When a breaker trips, a small latch swings aside and releases its mechanism. The latch needs a shaft that turns with it between two frame plates.

- Datum: the middle between the plates. Their inner faces are 17 mm to either side; they are 2 mm thick, with reamed 4 mm holes.
- The latch is 3 mm thick with a 6 mm bore. Its middle lies 3.3 mm to one side of the datum. It must sit firmly on the shaft, square and in that place.
- A torsion spring surrounds the shaft on the other side, from 0.4 to 16.5 mm from the datum. Its coils are about 6 mm inside and must not bind.
- While latched, the mechanism pushes on the latch with 80 N in the datum plane.
- The shaft swings through 16.5° and must turn easily, or the trip force rises.
- Outside the plates 0.7 mm is free.
- 2,000 a year.

A latch that tilts or drags would upset the trip, so the shaft both squares it up and runs on thin journals. It is turned from heat-treated 42CrMo4 bar and blackened.

The latch is pressed on a 6.03 seat until it meets a 7.5 collar. The collar's face fixes its place 3.3 off the middle and holds it square.

Past the seat the stem drops to 5.4. The latch slides over it freely before the press fit begins, and the spring's coils have about 0.3 all round.

The journals are 3.9 in the 4 holes: a small radius keeps the friction torque low. Their shoulders stand 33.7 apart, which gives 0.3 of end play between the plates, and the ends finish flush outside.

The stem is the section to check: 80 / 2 x 18.3 = 730 N mm, or 47 MPa.

CAD program (OpenSCAD, mm):

```openscad
// Latch shaft.

$fn = 96;

PRESS = 0.03; RUN = 0.1;  // interference and play of pins
SHAFT_D = 6; SHAFT_COLLAR = 7.5; SHAFT_RELIEF = 0.6;
PIN_D = 4;
CRADLE_T = 3;
LATCH_Y = 3.3;
FRAME_T = 2; FRAME_Y = 17;

function span(size, middle = 0) = [middle - size / 2, middle + size / 2];

// Revolves (radius, z) corners about Z.
module lathe(profile) {
    rotate_extrude() polygon(profile);
}

// (radius, z) corners of a shaft's end in a frame plate.
function journal(shoulder, d) =
    let (end = FRAME_Y + FRAME_T, r = d / 2)
    [[r, shoulder], [r, end - 0.3], [r - 0.3, end], [0, end]];

function other_end(corners) =
    [for (i = [len(corners) - 1 : -1 : 0]) [corners[i][0], -corners[i][1]]];

// The latch is pressed on up to the collar; its middle lies at z = -offset.
function pivot_shaft_profile(offset = 0) =
    let (
        shoulder = FRAME_Y - 0.15,
        seat = (SHAFT_D + PRESS) / 2,
        collar = SHAFT_COLLAR / 2,
        sides = span(CRADLE_T, -offset),
        rear = sides[0],
        front = sides[1],
        end = journal(shoulder, PIN_D - RUN),
        stem = (SHAFT_D - SHAFT_RELIEF) / 2
    )
    concat(
        other_end(end),
        [
            [collar, -shoulder], [collar, rear],
            [seat, rear], [seat, front + 0.5],
            [stem, front + 1.5], [stem, shoulder]
        ],
        end
    );

lathe(pivot_shaft_profile(LATCH_Y));
```
